Top shell of a 2.4 m uncrewed vessel; seas break over it. Ten a year. Datum: top face, centreline, stern; x forward, y port, z up (mm).
- Hull: 2,400 × 630, half-round bow, meets it at z −28.
- Gear sunk below z 0, lowered in from above: sail drive x 84–322, 176 wide, 76 deep; sealed boxes x 445–1,161 and 1,659–1,985, 385 wide, 124.5 deep, plus cable bends; mast cables x 1,370–1,495, y ±190, 50 deep.
- Vertical tubes: 16 mm at x 1,385, 1,479; 20 mm at (1,432, 42), (262, 55), (795, 0), (1,620, 0).
- M5 at y ±270, x 24, 268, 308, 463, 618, 656, 841, 1,031, 1,216, 1,397, 1,467, 1,514, 1,699, 1,889, 2,074.
- Handle: M10 at x 2,244, 2,348.
- Post at (2,232, 66): four M5 on 83 mm circle at 45°, 13 mm bush.
- 20 mm conduits between gear spaces, z −36: y −56; −70, 42, 130; 130.
- M12 fittings ahead of foremost box: y ±68, z −55.

The gear has to drop in from above and the shell must shed water, so I sink four separate wells into one skin. The deck left between them ties the two sides together. At ten a year a single forming plug pays, and 3 mm ASA stands up to sun and salt.

Forming sets the shape. The well walls lean 5° so the sheet releases, their corners start at 25 mm radius, and floors and lips are rounded to 12 mm so the sheet isn't drawn over a sharp edge. The rail has a 26 mm radius and 3° of draft down to the seam.

The shell is 3 mm thick throughout, and forming alone can't give that. The wells stretch the sheet to almost twice its area, so 3 mm sheet comes out at about 1.6 mm there, and thinner still in the corners. So before the holes are drilled, the undersides of the wells are sanded and backed with glass mat and resin to the full 3 mm: two layers of 300 g/m² mat, about 0.7 mm each, and a third in the corners. The backing adds about 2.5 kg to the formed sheet.

The depths follow the gear: 79 mm under the 76 mm drive, 125 mm under the boxes, 60 mm for the mast cables. The box wells are 410 mm wide at the floor, 12.5 mm clear on each side, though the rounding takes up 11 mm of that at the very bottom.

All holes are drilled in a jig after forming. M5 screws get 5.5 mm, and the bonded tubes get 0.1 mm of clearance.

The part in CadQuery (millimetres):

```python
"""Deck."""

import math
import cadquery as cq

LENGTH, BEAM = 2400, 630
BOW_X = LENGTH - BEAM / 2
SHELL = 3  # the wells form to about 1.6 and are backed to this from below with glass mat and resin
SEAM_Z, RAIL_R, RAIL_DRAFT = -28, 26, 3
TRANSOM_DRAFT, TRANSOM_R = 3, 12
BAY_DRAFT, BAY_CORNER, BAY_FLOOR_R, BAY_LIP_R = 5, 25, 12, 12
BAY_DEPTH, WELL_DEPTH = 125, 60
DRIVE_WELL = (74, 345, 196, 79)  # floor from, to, width, depth
AFT_BAY, FORE_BAY = (445, 1215, 410, BAY_DEPTH), (1570, 2010, 410, BAY_DEPTH)
MAST_WELL = (1361, 1503, 420, WELL_DEPTH)
BAYS = (DRIVE_WELL, AFT_BAY, MAST_WELL, FORE_BAY)
CONDUIT_BORE = 20.1
CONDUIT_Z = -36
STERN_CONDUIT, MID_CONDUIT, FORE_CONDUIT = (345, 441), (1219, 1363), (1501, 1566)  # from, to
STERN_CONDUIT_Y, MID_CONDUIT_YS, FORE_CONDUIT_Y = -56, (-70, 42, 130), 130
DRAINS = [(795, 0), (1620, 0), (262, 55)]  # the bays are wet: what comes aboard leaves by non-return valves as the float lifts
SMALL_GLAND_HOLE, BOW_GLAND_Y, BOW_GLAND_Z = 12.2, 68, -55
STRIP_Y = 270
SHORT_PANEL_X, LONG_PANEL_XS = 463, (936, 1794)
SHORT_PANEL_SCREWS, LONG_PANEL_SCREWS = (-155, 0, 155), (-280, -95, 95, 280)
HOOP_X = 1432
HOOP_SPAN = 94
MAST_PLATE_SCREW_X = 35
TRUNK = (0, 42)
HOOP_SPACER_SEAT = 16.1
CABLE_BUSH = (13, 5, 6)
POST_AT = (2232, 66)
POST_PCD = 83
HANDLE_X = 2296
HANDLE_SPAN = 104
FRAME_XS = (24, 268)
CLEAR = {3: 3.4, 4: 4.5, 5: 5.5, 6: 6.6, 8: 9, 10: 11, 12: 13}


def polar(r, angle):
    return r * math.cos(math.radians(angle)), r * math.sin(math.radians(angle))


def circle_of(pcd, count, start=0):
    return [polar(pcd / 2, start + 360 * k / count) for k in range(count)]


def holes(points, z, d):
    """Holes that go down through the shell from a level."""
    return cq.Workplane("XY", origin=(0, 0, z)).pushPoints(points).circle(d / 2).extrude(-SHELL)


def transom(part, inset):
    """Cuts the stern off with its draft and rounds the edge."""
    normal = cq.Vector(1, 0, -math.tan(math.radians(TRANSOM_DRAFT))).normalized()
    plane = cq.Plane(cq.Vector(0, 0, SEAM_Z) + normal * inset, xDir=(0, 1, 0), normal=normal)
    part = part.cut(cq.Workplane(plane).rect(2 * BEAM, BEAM).extrude(-100))
    return part.faces("<X").edges("not <Z").fillet(TRANSOM_R - inset)


PILLARS = [(HOOP_X - HOOP_SPAN / 2, 0), (HOOP_X + HOOP_SPAN / 2, 0)]
TRUNK_AT = (HOOP_X + TRUNK[0], TRUNK[1])


def bay(start, end, width, depth, grow):
    """The room of a bay, grown by a wall's thickness."""
    sections = []
    for z in (-depth - grow, 10):
        more = grow / math.cos(math.radians(BAY_DRAFT)) + (z + depth) * math.tan(math.radians(BAY_DRAFT))
        section = cq.Sketch().rect(end - start + 2 * more, width + 2 * more).vertices().fillet(BAY_CORNER + more)
        sections.append(section.moved(cq.Location(((start + end) / 2, 0, z))))
    room = cq.Workplane("XY").placeSketch(*sections).loft(ruled=True)
    return room.faces("<Z").edges().fillet(BAY_FLOOR_R + grow)


RAIL_Y = BEAM / 2 - RAIL_R / math.cos(math.radians(RAIL_DRAFT)) + (SEAM_Z + RAIL_R) * math.tan(math.radians(RAIL_DRAFT))


def deck_section(inset):
    """The port half of the section at the shoulder."""
    r = RAIL_R - inset
    (mid_y, mid_z), (side_y, side_z) = polar(r, (90 + RAIL_DRAFT) / 2), polar(r, RAIL_DRAFT)
    foot = BEAM / 2 - inset / math.cos(math.radians(RAIL_DRAFT))
    return (
        cq.Workplane("YZ", origin=(BOW_X, 0, 0))
        .moveTo(0, -inset)
        .lineTo(RAIL_Y, -inset)
        .threePointArc((RAIL_Y + mid_y, -RAIL_R + mid_z), (RAIL_Y + side_y, -RAIL_R + side_z))
        .lineTo(foot, SEAM_Z)
        .lineTo(0, SEAM_Z)
        .close()
    )


def deck_crown(inset):
    sides = deck_section(inset).extrude(-(BOW_X + 10)).mirror("XZ", union=True)
    bow = deck_section(inset).revolve(180, (0, 0, 0), (0, -1, 0))
    return transom(sides.union(bow), inset)


def deck_body(inset):
    """The deck's crown, and the solid block under it in which the bays lie."""
    block = (
        cq.Workplane("XY")
        .box(FORE_BAY[1] - DRIVE_WELL[0] + 60, MAST_WELL[2] + 60, BAY_DEPTH, centered=(True, True, False))
        .translate(((DRIVE_WELL[0] + FORE_BAY[1]) / 2, 0, SEAM_Z - BAY_DEPTH))
    )
    body = deck_crown(inset).union(block)
    for room in BAYS:
        body = body.cut(bay(*room, inset))
    top = body.faces(">Z").val()
    return body.newObject([e for w in top.innerWires() for e in w.Edges()]).fillet(BAY_LIP_R - inset)


PANEL_SCREW_XS = [*(SHORT_PANEL_X + x for x in SHORT_PANEL_SCREWS), *(c + x for c in LONG_PANEL_XS for x in LONG_PANEL_SCREWS)]
STRIP_SCREW_XS = [*FRAME_XS, *PANEL_SCREW_XS, HOOP_X - MAST_PLATE_SCREW_X, HOOP_X + MAST_PLATE_SCREW_X]
CONDUITS = [(STERN_CONDUIT, STERN_CONDUIT_Y, CONDUIT_Z), *((MID_CONDUIT, y, CONDUIT_Z) for y in MID_CONDUIT_YS), (FORE_CONDUIT, FORE_CONDUIT_Y, CONDUIT_Z)]
POST_SCREWS = [(POST_AT[0] + x, POST_AT[1] + y) for x, y in circle_of(POST_PCD, 4, 45)]
HANDLE_LEGS = [(HANDLE_X - HANDLE_SPAN / 2, 0), (HANDLE_X + HANDLE_SPAN / 2, 0)]
BOW_WALL = cq.Plane(
    origin=(FORE_BAY[1] + (BOW_GLAND_Z + BAY_DEPTH) * math.tan(math.radians(BAY_DRAFT)), 0, BOW_GLAND_Z),
    xDir=(0, 1, 0),
    normal=(-1, 0, math.tan(math.radians(BAY_DRAFT))),
)

deck = (
    deck_body(0)
    .cut(deck_body(SHELL))
    .cut(holes([(x, s * STRIP_Y) for x in STRIP_SCREW_XS for s in (-1, 1)] + POST_SCREWS, 0, CLEAR[5]))
    .cut(holes(HANDLE_LEGS, 0, CLEAR[10]))
    .cut(holes([POST_AT], 0, CABLE_BUSH[0]))
    .cut(holes(PILLARS, -WELL_DEPTH, HOOP_SPACER_SEAT))
    .cut(holes([TRUNK_AT], -WELL_DEPTH, CONDUIT_BORE))
)
for drain, room in zip(DRAINS, (AFT_BAY, FORE_BAY, DRIVE_WELL)):
    deck = deck.cut(holes([drain], -room[3], CONDUIT_BORE))
for (start, end), y, z in CONDUITS:
    deck = deck.cut(cq.Workplane("YZ", origin=(start, y, z)).circle(CONDUIT_BORE / 2).extrude(end - start))
glands = (
    cq.Workplane(BOW_WALL)
    .workplane(offset=1)
    .pushPoints([(BOW_GLAND_Y, 0), (-BOW_GLAND_Y, 0)])
    .circle(SMALL_GLAND_HOLE / 2)
    .extrude(-(SHELL + 2))
)

result = deck.cut(glands)
```
